This is the turning forearm of a palletizing robot. It rolls up to 300° either way in two tapered bearings and carries the wrist. Positions are along its axis from the rear end face.

- Rear bearing, 130 mm bore: 0.5 to 32.5 mm.
- Front bearing, 160 mm bore: 338 to 376 mm, pushed against a shoulder in front.
- Lip seal for a 190 mm shaft: 379 to 391 mm. The fixed housing ends just beyond it.
- Drive wheel on the rear face: 84 mm pilot, twelve M10 screws on 106 mm, and an 86 x 2 mm O-ring round the pilot, in a groove in the tube.
- Next arm section, at 794.5 mm: a 170 mm recess, 6 mm deep, and twelve M12 threads at 103 mm radius, six on each side at 22° steps. An 8 mm dowel stands 10 mm out of its face at the same radius, midway between the two sixes.
- Zero of the roll: an 8 mm gauge pin in the fixed housing, parallel to the tube's axis and 146 mm from it, touches a second one in the tube.

Bending at the front bearing reaches 4.7 kN m, and drive torque peaks at 2.8 kN m. A cable harness runs through the middle, and fitters must reach it in front of the housing. Build rate is 1,500 a year.

A hollow shaft with large steps in diameter and side openings is best cast. I use ductile iron, sand cast round a core. The journals, the seal land and the flange are turned, and the journals and the land are then ground.

The journals are 130.02 and 160.07 mm, for press fits. Under the front bearing the bore is 136 mm, so the section modulus is 192,000 mm³ and 4.7 kN m gives 24 MPa.

In front of the housing the tube widens to 189 mm outside and 168 mm inside. Two opposite windows, 136 x 58 mm with 24 mm corners, let hands reach the cables. With the windows turned to top and bottom, the nominal stress there is still only about 27 MPa. Flat pads round them carry the hatches.

The front flange is 232 mm across and 20 mm thick, with a 5 mm spigot to centre the next section. Its back is turned flat for the screw heads.

The model, in CadQuery:

```python
"""Arm tube. Its axis is x, and its rear end face is at x = -152: add 152 to x for the brief's positions."""

import math
import cadquery as cq


def polar(radius, angle, centre=(0, 0)):
    return centre[0] + radius * math.cos(math.radians(angle)), centre[1] + radius * math.sin(math.radians(angle))


def oblong(centre, width, height, radius):
    a, b = width / 2, height / 2
    return [(centre[0] + u, centre[1] + v, radius) for u, v in ((a, -b), (a, b), (-a, b), (-a, -b))]


DRAFT = 1.5
LEAD_IN = 0.8
PLAY = 0.06
SNUG, SHRUNK = 0.02, 0.07  # interference: rear bearing; front bearing, which is joined warm
PITCH = {8: 1.25, 10: 1.5}
CLEAR = {12: 13.5}
DOWEL_L = 20
CLOCKING_HOLE = 8.1
SQUEEZE = 0.2
SYNC_PIN = 8
THIN_CORD = 2
THIN_GROOVE = THIN_CORD * (1 - SQUEEZE)
CASE_FLOOR_X = -152
FRONT_BEARING = (160, 220, 38)
REAR_BEARING = (130, 180, 32)
FRONT_SEAL = (190, 220, 12)
ROLL_PILOT = 84
ROLL_RING = 86
TUBE_SHOULDER = 224
TUBE_END = 642.5
FLANGE_D, FLANGE_T, FLANGE_ROOT, SPIGOT, SPIGOT_L = 232, 20, 93, 170, 5
FLANGE_SCREWS = [polar(103, half + 35 + 22 * k) for half in (0, 180) for k in range(6)]
FLANGE_DOWEL = [(103, 0)]
HATCH = [(296, 0, 20), (338, -42, 30), (492, -42, 32), (492, 42, 32), (338, 42, 30)]
HATCH_Y = 96
HATCH_SCREWS = [(316, 0), (480, 0)]
TUBE_SYNC_X = 288  # at zero the gauge pin in the tube touches the one in the arm housing


def belt(outline, level, inset=0):
    """The outline of a polygon at y = -level, given anticlockwise; the third number is each corner's own radius."""
    path = cq.Workplane("XZ", origin=(0, -level, 0))
    for k, (x, z, r) in enumerate(outline):
        before, after = outline[k - 1], outline[(k + 1) % len(outline)]
        meets = math.degrees(math.atan2(z - before[1], x - before[0])) - 90
        leaves = math.degrees(math.atan2(after[1] - z, after[0] - x)) - 90
        wrap = (leaves - meets) % 360
        centre = polar(-r / math.cos(math.radians(wrap / 2)), meets + wrap / 2, (x, z))
        start, middle, end = [polar(r - inset, meets + wrap * f, centre) for f in (0, 0.5, 1)]
        path = path.lineTo(*start) if k else path.moveTo(*start)
        path = path.threePointArc(middle, end)
    return path.close().val()


def slab(level, outline, height, edge=0, inset=0, draft=DRAFT):
    """A cast boss that rises towards -y with draft; edge rounds its rim."""
    narrowed = inset + height * math.tan(math.radians(draft))
    sections = [belt(outline, level, inset), belt(outline, level + height, narrowed)]
    body = cq.Workplane(obj=cq.Solid.makeLoft(sections, True))
    return body.faces("<Y").edges().fillet(edge) if edge else body


def spun(profile):
    """A profile of (radius, x) revolved about the x axis."""
    return cq.Workplane("YX").polyline(profile).close().revolve(360, (0, 0, 0), (0, 1, 0))


# Casting
front = TUBE_END + SPIGOT_L + 3
cast_back = TUBE_END - FLANGE_T - 2
arm = spun([
    (0, CASE_FLOOR_X - 3), (69, CASE_FLOOR_X - 3), (69, 128), (83, 178), (83, TUBE_SHOULDER - 4),
    (98, TUBE_SHOULDER - 2), (98, 250), (94.5, 256), (94.5, 500), (87, 530),
    (87, cast_back - 2), (FLANGE_D / 2 + 3, cast_back), (FLANGE_D / 2 + 3, TUBE_END + 3),
    (SPIGOT / 2 + 4, TUBE_END + 4), (SPIGOT / 2 + 3, front), (0, front),
])
arm = arm.edges(cq.selectors.BoxSelector((499, -1, -1), (531, 1, 1))).fillet(40)
arm = arm.edges(cq.selectors.BoxSelector((cast_back - 2.5, -1, -1), (cast_back - 1.5, 1, 1))).fillet(5)

bosses = [
    slab(76, HATCH, HATCH_Y - 76, inset=-6, draft=12),
    slab(80, oblong((562, 0), 40, 30, 9), 11, 2, draft=10),
    slab(0, oblong((TUBE_SYNC_X, 95), 26, 22, 5), 18, 3),  # boss of the calibration seat
]
for boss in bosses:
    arm = arm.union(boss).union(boss.mirror("XZ"))

arm = arm.cut(spun([
    (0, -160), (38, -160), (38, -115), (55, -90), (55, 135), (68, 185), (68, 230), (84, 265),
    (84, 495), (75, 530), (75, front + 1), (0, front + 1),
]))
hatch_window = cq.Workplane("XY").box(136, 220, 58).edges("|Y").fillet(24).translate((400, 0, 0))
arm = arm.cut(hatch_window)

# Journals
REAR_JOURNAL, FRONT_JOURNAL = REAR_BEARING[0] + SNUG, FRONT_BEARING[0] + SHRUNK
TUBE_JOURNALS = [
    (REAR_JOURNAL / 2 - 1, CASE_FLOOR_X), (REAR_JOURNAL / 2, CASE_FLOOR_X + 2), (REAR_JOURNAL / 2, -112),
    (66, -108), (66, 130), (79, 180), (FRONT_JOURNAL / 2, 184), (FRONT_JOURNAL / 2, TUBE_SHOULDER),
    (89, TUBE_SHOULDER), (FRONT_SEAL[0] / 2, TUBE_SHOULDER + 3), (FRONT_SEAL[0] / 2, 262),
]
arm = arm.cut(spun([(0, CASE_FLOOR_X), *TUBE_JOURNALS, (120, 262), (120, -170), (0, -170)]))

# Turned flange: its back for the screw heads, its rim, its face and its spigot
back = TUBE_END - FLANGE_T
r = (SPIGOT - PLAY) / 2
arm = arm.cut(spun([
    (FLANGE_ROOT, back - 6), (FLANGE_ROOT, back), (FLANGE_D / 2 - LEAD_IN, back), (FLANGE_D / 2, back + LEAD_IN),
    (FLANGE_D / 2, TUBE_END - 1), (FLANGE_D / 2 - 1, TUBE_END), (r, TUBE_END),
    (r, TUBE_END + SPIGOT_L - LEAD_IN), (r - LEAD_IN, TUBE_END + SPIGOT_L),
    (0, TUBE_END + SPIGOT_L), (0, TUBE_END + 20), (130, TUBE_END + 20), (130, back - 6),
]))

# Flange screws and dowel
arm = (
    arm.copyWorkplane(cq.Workplane("YZ", origin=(TUBE_END, 0, 0)))
    .pushPoints(FLANGE_SCREWS).circle(CLEAR[12] / 2).cutBlind(-FLANGE_T)
    .pushPoints(FLANGE_DOWEL).circle(CLOCKING_HOLE / 2).cutBlind(-(DOWEL_L / 2 + 2))
)

# Wheel pilot
groove = CASE_FLOOR_X + THIN_GROOVE
arm = arm.cut(spun([
    (0, CASE_FLOOR_X - 6), (ROLL_RING / 2 + THIN_CORD, CASE_FLOOR_X - 6), (ROLL_RING / 2 + THIN_CORD, groove),
    (ROLL_PILOT / 2 + LEAD_IN, groove), (ROLL_PILOT / 2, groove + LEAD_IN),
    (ROLL_PILOT / 2, CASE_FLOOR_X + 8), (0, CASE_FLOOR_X + 8),
]))

# Wheel screws; the drill goes two pitches past the tap
arm = (
    arm.copyWorkplane(cq.Workplane("YZ", origin=(CASE_FLOOR_X, 0, 0)))
    .polarArray(106 / 2, 0, 360, 12).circle(10 / 2).cutBlind(20)
    .polarArray(106 / 2, 0, 360, 12).circle((10 - PITCH[10]) / 2).cutBlind(20 + 2 * PITCH[10])
)

# Calibration seat
arm = (
    arm.copyWorkplane(cq.Workplane("XY", origin=(0, 0, 106)))
    .pushPoints([(TUBE_SYNC_X, SYNC_PIN)]).circle(SYNC_PIN / 2).cutBlind(-14)
)

# Equipment bosses and hatch screws
for way in (1, -1):
    arm = (
        arm.copyWorkplane(cq.Workplane("XZ", origin=(0, 91 * way, 0)))
        .pushPoints([(562, 0)]).circle(8 / 2).cutBlind(10 * way)
        .pushPoints([(562, 0)]).circle((8 - PITCH[8]) / 2).cutBlind((10 + 2 * PITCH[8]) * way)
    )
    arm = (
        arm.copyWorkplane(cq.Workplane("XZ", origin=(0, HATCH_Y * way, 0)))
        .pushPoints(HATCH_SCREWS).circle(6 / 2).cutBlind(14 * way)
    )

result = arm
```
